Twenty a year. This part carries a swivelling turret on four posts inside a dry housing. Datum: the turret's axis, x to the rear.

- Posts: 40 mm square, M8 threads at x −40 and 90, y ±150.
- Bearing seat: Ø110 body hangs through, Ø152 flange on top, six M8 screws on Ø125, the first at 30°.
- Screws with Ø10 heads, below, are driven from above at (±25, ±63).
- Locking-pin holder underneath, at radius 88, 41°: two M8 screws 24 mm to either side, and a Ø10 rod that passes up.
- Two stop pegs, M8, underneath: radius 85, at 8.5° and −138.5°.
- M8 × 1 sensor: radius 108, −30°.
- M3 pillars underneath: (±14, 68.5). Junction box on top, M4: (94, 79) and (94, 129).
- One Ø4 cable passes up between the posts on the +y side, at (5, 130).
- Load: 200 N m of tipping, 400 N down, 105 N m of twist.

All the interfaces are holes square to one face, so a flat plate does it: 6061, 12 mm thick, laser-cut, then drilled and tapped. Twelve millimetres give the seat's M8 screws a thread 1.5 diameters long.

The outline is 182 × 340 mm and just covers the posts' rear and side faces, with 12 mm more in front. The bore is Ø111, so the seat's body passes with 0.5 mm a side. Clear holes of Ø11.5 let the drive's screws and their key through.

Two slots, 86 × 50 mm, lie between the posts, one on each side: the one at +y passes the cable, and the other only saves 120 g. They leave the load its way to the corners. Tipping puts 200/0.13 = 1540 N on each pair of posts, or about 910 N on a front post with its share of the weight, 400 × 90/130/2 = 138 N. With the arm turned 23° toward that post it is about 980 N. Beside the slots that gives about 24 MPa.

The part in CadQuery (millimetres):

```python
"""Top plate."""

import math
import cadquery as cq

SWIVEL = 60
TUBE = 40
RAIL_Y = 150
COLUMN_X = (-40, 90, 295)
PLATE_T = 12
PLATE_BORE = 111
PLATE_WINDOW = 70
SEAT_PCD = 125
ACCESS_D = 11.5
PEG_R = 85
PEG_ANGLE = -65
PEG_D = 16
BUFFER_D = 24
STOP_ANGLE = SWIVEL + 2 * math.degrees(math.asin((PEG_D + BUFFER_D) / 4 / PEG_R))
READER_R = 68.5
READER_PITCH = 28
INDEX_R = 88
INDEX_ANGLE = 41
HOLDER_SCREW = 24
PULL_ROD_D = 10
ZONE_R = 108
ZONE_ANGLE = -30
CHEEK_Y = 63
CHEEK_SCREW = 25
SWITCH_SLOT = (13, 8.2)
CLEAR = {3: 3.4, 4: 4.5, 5: 5.5, 6: 6.6, 8: 9, 10: 11}


def polar(r, angle):
    return r * math.cos(math.radians(angle)), r * math.sin(math.radians(angle))


def circle(pcd, count, start=0):
    return [polar(pcd / 2, start + 360 * k / count) for k in range(count)]


def grid(x, y):
    return [(i * x / 2, j * y / 2) for i in (-1, 1) for j in (-1, 1)]


TOP_BOLT_AT = [(x, y) for x in COLUMN_X[:2] for y in (-RAIL_Y, RAIL_Y)]
STOP_AT = [polar(PEG_R, PEG_ANGLE + a) for a in (-STOP_ANGLE, STOP_ANGLE)]
READER_AT = [(x, READER_R) for x in (-READER_PITCH / 2, READER_PITCH / 2)]
JUNCTION_AT, JUNCTION_SPOTS = (94, 104), [(0, -25), (0, 25)]
JUNCTION_TAPS = [(JUNCTION_AT[0] + x, JUNCTION_AT[1] + y) for x, y in JUNCTION_SPOTS]
SEAT_BOLT_AT, CHEEK_SCREW_AT = circle(SEAT_PCD, 6, 30), grid(2 * CHEEK_SCREW, 2 * CHEEK_Y)
INDEX_AT, ZONE_AT = polar(INDEX_R, INDEX_ANGLE), polar(ZONE_R, ZONE_ANGLE)
HOLDER_OFFSET = polar(HOLDER_SCREW, INDEX_ANGLE + 90)
HOLDER_AT = [(INDEX_AT[0] + s * HOLDER_OFFSET[0], INDEX_AT[1] + s * HOLDER_OFFSET[1]) for s in (-1, 1)]

middle = (COLUMN_X[0] + COLUMN_X[1]) / 2
plate = (
    cq.Workplane("XY")
    .moveTo(middle - 6, 0)
    .rect(COLUMN_X[1] - COLUMN_X[0] + TUBE + 12, 2 * RAIL_Y + TUBE)
    .extrude(PLATE_T)
    .edges("|Z")
    .fillet(12)
    .faces(">Z")
    .workplane(origin=(0, 0, PLATE_T))
    .pushPoints([(0, 0)])
    .hole(PLATE_BORE)
    # windows: the cable passes the one at +y
    .pushPoints([(middle, -RAIL_Y + 18), (middle, RAIL_Y - 18)])
    .slot2D(PLATE_WINDOW + 16, PLATE_WINDOW - 20)
    .cutThruAll()
)

for d, spots in (
    (CLEAR[8], TOP_BOLT_AT + STOP_AT + HOLDER_AT),
    (ACCESS_D, CHEEK_SCREW_AT),
    (PULL_ROD_D + 2, [INDEX_AT]),
    (SWITCH_SLOT[1], [ZONE_AT]),
    (4, JUNCTION_TAPS),
    (8, SEAT_BOLT_AT),
    (3, READER_AT),
):
    plate = plate.pushPoints(spots).hole(d)

result = plate
```
